- 150 a year, for a survey drone whose camera goes in from below.
- Job: support a removable belly cover flush in its opening, and hold its screws.
- Datum: the aircraft's nose; x across, y aft, in mm.
- Cover: x = ±111, y = 390 to 656, corners R22, up to 0.9 thick and curved like the belly. Four M4 × 10 screws at x = ±85, y = 408 and 638, square to the surface.
- Belly skin: 0.9 thick, its opening 0.4 larger than the cover all round.
- A camera of 200 × 200, centred on x = 0, y = 522.5, must pass with the cover off.
- Two 3 mm bulkheads close the camera bay; front faces at y = 419 and 623.
- Load: the cover weighs about 80 g and sees 17 g in a hard landing, about 13 N.
- The cover comes off in the field many times.

The frame is a lip that follows a curved belly, with screw bosses square to that curve. Sintered PA12 makes it in one piece, and 150 a year would hardly pay for a mould of this size.

The lip reaches 7.6 mm under the skin, for glue, and 9 mm under the cover. It is 1.3 mm thick and lies 1.0 mm below the outside, so a 0.9 mm cover sits flush. Between the lips 204 mm stay free, enough for the 200 mm camera.

A beam 7 mm wide and deep crosses the opening at each row of screws. Both lie beyond the bulkheads, and the bosses on them leave 219 mm fore and aft.

Each boss is 11 mm across and 10 mm deep, and takes a heat-set M4 insert, since threads cut in nylon would wear with repeated opening. The insert sits 3 mm down, and the 10 mm screw still engages nearly all of its 6 mm.

The model, in CadQuery:

```python
"""Belly frame."""

import math
import cadquery as cq

RIM = 0.7  # each skin stands square for this height at the parting: half the trailing edge's thickness
MOUTH = 0.4
INSERT_D = 5
FRONT_RIM = [(0, 0), (30, 0), (64, 33), (85, 87), (110, 143), (151, 202), (192, 248), (220, 274), (236, 281), (250, 286), (330, 314)]
REAR_RIM = [(0, 1407), (24, 1407), (44, 1362), (70, 1255), (95, 1115), (105, 980), (119, 860), (139, 790), (165, 749), (199, 728), (228, 722), (248, 724), (330, 732)]
BODY_ROWS = [
    (0, 0, 2, 80, 0, 2, 80), (0, 20, 2, 80, 10, 2, 80), (30, 45, 2.1, 80, 27, 2, 76), (85, 65, 2.3, 84, 49, 2.3, 78),
    (150, 80, 2.5, 88, 70, 3, 93), (220, 92, 2.9, 98, 86, 4, 107), (310, 102, 3.2, 108, 100, 4.6, 120), (450, 109, 3.3, 112, 107, 4.8, 126),
    (620, 103, 3, 106, 106, 4.8, 126), (740, 86, 2.6, 93, 93, 4.1, 114), (830, 71, 2.2, 84, 81, 3.4, 106), (960, 58, 2.1, 81, 65, 2.8, 100),
    (1100, 49, 2.1, 84, 52, 2.5, 92), (1240, 42, 2.2, 80, 42, 2.3, 80), (1360, 36, 2, 80, 35, 2, 80), (1407, 22, 2, 80, 22, 2, 80), (1407, 0, 2, 80, 0, 2, 80)]
BODY_REACH = 320  # the body's loft runs out to here, and is trimmed at the wing joints
HUMP, HUMP_BLEND = 195, 38  # half width of back and belly between the wings, and the run over which they leave the rim
BODY_WALL = 0.9
BELLY_COVER = (111, 390, 656, 22)  # half width, from y, to y, corner radius
LEDGE, LIP_LAP, LIP_T = 9, 8, 1.3  # the lip under an opening: its widths under the lid and under the shell, and its thickness
LIP_TOP = BODY_WALL + 0.1
INSERT_SINK = 3
LIP_UNDER, BOSS_TOP = LIP_TOP + LIP_T, BODY_WALL + 0.18  # depths under the outside
LID_SCREWS = {408: (-85, 85), 638: (-85, 85)}  # x of the screws at each y
BEAM_W, BEAM_H, BOSS_D, BOSS_H = 7, 7, 11, 10
ROOT_X = 247
WING = dict(lead=285, trail=724, foil=(0.063, 0.45), straight=0.72)


def curve(points):
    return cq.Edge.makeSpline(points, parameters=list(range(len(points))))


def ring(top, bottom):
    """A closed section: two curves, joined by a line at each end."""
    return cq.Wire.assembleEdges(
        [curve(top), cq.Edge.makeLine(top[-1], bottom[-1]), curve(bottom[::-1]), cq.Edge.makeLine(bottom[0], top[0])]
    )


def faired(rows, times):
    """Close rows on the smooth curve that the given rows steer, from the first to the last."""
    for _ in range(times):
        middles = [[(u + v) / 2 for u, v in zip(a, b)] for a, b in zip(rows, rows[1:])]
        corners = [[(u + 6 * v + w) / 8 for u, v, w in zip(a, b, c)] for a, b, c in zip(rows, rows[1:], rows[2:])] + [rows[-1]]
        rows = [rows[0], *(row for pair in zip(middles, corners) for row in pair)]
    return rows


def between(rows, column, value):
    """The row in which a rising column has that value."""
    low, high = 0, len(rows)
    while low < high:
        middle = (low + high) // 2
        if value < rows[middle][column]:
            high = middle
        else:
            low = middle + 1
    k = min(max(low, 1), len(rows) - 1)
    a, b = rows[k - 1], rows[k]
    t = min(max((value - a[column]) / (b[column] - a[column] or 1), 0), 1)
    return [u + t * (v - u) for u, v in zip(a, b)]


def evenly(profile, marks, count):
    """Marks at which profiles lie at even steps along their face: a loft through uneven ones bulges."""
    profiles, run = [profile(mark) for mark in marks], [0]
    for a, b in zip(profiles, profiles[1:]):
        run.append(run[-1] + sum((p - q).Length for p, q in zip(a, b)))
    return [between(list(zip(marks, run)), 1, run[-1] * k / count)[0] for k in range(count + 1)]


def arch(points, skirt):
    """A half section through points, with skirts that run a little outward to beyond the parting."""
    out = (points[0] - points[-1]).normalized() * 0.05
    feet = [cq.Vector(p.x, p.y, skirt) + out * (way * (skirt - p.z)) for p, way in ((points[-1], -1), (points[0], 1))]
    lines = [cq.Edge.makeLine(a, b) for a, b in zip([points[-1], *feet], [*feet, points[0]])]
    return cq.Wire.assembleEdges([curve(points), *lines])


def lofted(grid, depth, skirt, axis):
    """The half body under profiles that follow each other along an axis, a depth under their face."""
    rows, last = [], len(grid) - 1
    for i, row in enumerate(grid):
        across = [b - a for a, b in zip(grid[max(i - 1, 0)], grid[min(i + 1, last)])]
        along = [b - a for a, b in zip([row[0], *row], [*row[1:], row[-1]])]
        steps = [u.cross(v).normalized() * -depth for u, v in zip(across, along)]
        if i in (0, last):
            middle = steps[len(row) // 2]
            steps = [step + axis * (middle - step).dot(axis) for step in steps]
        rows.append([p - step for p, step in zip(row, steps)])
    return cq.Solid.makeLoft([arch(row, skirt) for row in rows])


def foil(share):
    """Height of a section's face at a share of its chord, in chords."""
    share, (slope, bluntness) = min(max(share, 0), 1), WING["foil"]
    return slope * (1 - share) * (1 - max(1 - share / WING["straight"], 0) ** 3) ** bluntness


# The faired rows, and the faired rim: its front, its rear, and all of it in the order of y
body_rows, front_rim, rear_rim = faired(BODY_ROWS, 7), faired(FRONT_RIM, 7), faired(REAR_RIM, 7)
body_rim = front_rim + [p for p in rear_rim[::-1] if p[0] < ROOT_X - 12]


def body_edges(x):
    return tuple(between(rim, 0, abs(x))[1] for rim in (front_rim, rear_rim))


def body_width(y):
    return max(between(body_rim, 1, y)[0], 0.001)


def body_height(x, y):
    """The hump of the belly: round where the rim is narrow, and run out into the wing's section where it is wide."""
    high, full, shoulder = between(body_rows, 0, y)[4:]
    rim = body_width(y)
    hump = min(rim, HUMP) - max(HUMP_BLEND - abs(rim - HUMP), 0) ** 3 / (6 * HUMP_BLEND**2)
    flare = (0.48**3 + (math.log(0.5) / math.log(1 - min(shoulder / hump, 0.9999) ** full)) ** 3) ** (1 / 3)
    share = max(1 - (abs(x) / hump) ** full, 0) ** flare
    lead, trail = body_edges(x)
    wing = (WING["trail"] - WING["lead"]) * foil((y - lead) / (trail - lead))
    return RIM + share * high + (1 - share) * wing


def slopes(x, y):
    return [body_height(x + dx, y + dy) - body_height(x - dx, y - dy) for dx, dy in ((0.5, 0), (0, 0.5))]


def body_z(x, y, depth=0.0):
    """z of the face that lies a depth under the body's outside."""
    return depth * math.hypot(1, *slopes(x, y)) - body_height(x, y)


def body_seat(x, y):
    """A place on the body's outside, z square to it and outward."""
    dx, dy = slopes(x, y)
    return cq.Plane(origin=(x, y, body_z(x, y)), xDir=(1, 0, -dx), normal=(-dx, -dy, -1))


def body_profile(x):
    lead, trail = body_edges(x)
    ys = [lead + (trail - lead) * (1 - math.cos(math.pi * k / 40)) / 2 for k in range(41)]
    return [cq.Vector(x, y, -(body_height(x, y) if 0 < k < 40 else RIM)) for k, y in enumerate(ys)]


cuts = evenly(body_profile, range(BODY_REACH + 1), 36)
body_grid = [body_profile(x) for x in [-x for x in cuts[:0:-1]] + cuts]


def body_half(depth=0.0, skirt=3, reach=BODY_REACH):
    """The lower half of the body out to x = ±reach, a depth under its outside."""
    return lofted([row for row in body_grid if abs(row[0].x) < reach + 0.1], depth, skirt, cq.Vector(1, 0, 0))


def lid_prism(grow=0.0):
    """The belly cover's plan, grown all round, as a tall block."""
    half, y0, y1, r = BELLY_COVER
    return (
        cq.Workplane("XY", origin=(0, (y0 + y1) / 2, -150))
        .rect(2 * (half + grow), y1 - y0 + 2 * grow)
        .extrude(130)
        .edges("|Z")
        .fillet(r + grow)
    )


# Bonded under the rim of an opening: the lip on which the lid lies, and beams with the bosses for its screws
frame = (
    lid_prism(LIP_LAP)
    .cut(lid_prism(-LEDGE))
    .intersect(cq.Workplane(obj=body_half(LIP_TOP, reach=150)))
    .cut(cq.Workplane(obj=body_half(LIP_UNDER, reach=150)))
)
for y, screws in LID_SCREWS.items():
    xs = [(BELLY_COVER[0] - 1) * (k / 8 - 1) for k in range(17)]
    tops = [[cq.Vector(x, end, body_z(x, end, LIP_UNDER - LIP_T / 2)) for x in xs] for end in (y - BEAM_W / 2, y + BEAM_W / 2)]
    beam = cq.Solid.makeLoft([ring(top, [p + cq.Vector(0, 0, BEAM_H) for p in top]) for top in tops], True)
    frame = frame.union(cq.Workplane(obj=beam))
    for x in screws:
        seat = cq.Workplane(body_seat(x, y)).workplane(offset=-BOSS_TOP)
        frame = frame.union(seat.circle(BOSS_D / 2).extrude(-BOSS_H))
        frame = frame.copyWorkplane(seat).cboreHole(INSERT_D, INSERT_D + 2 * MOUTH, INSERT_SINK, BOSS_H + 1)

result = frame
```
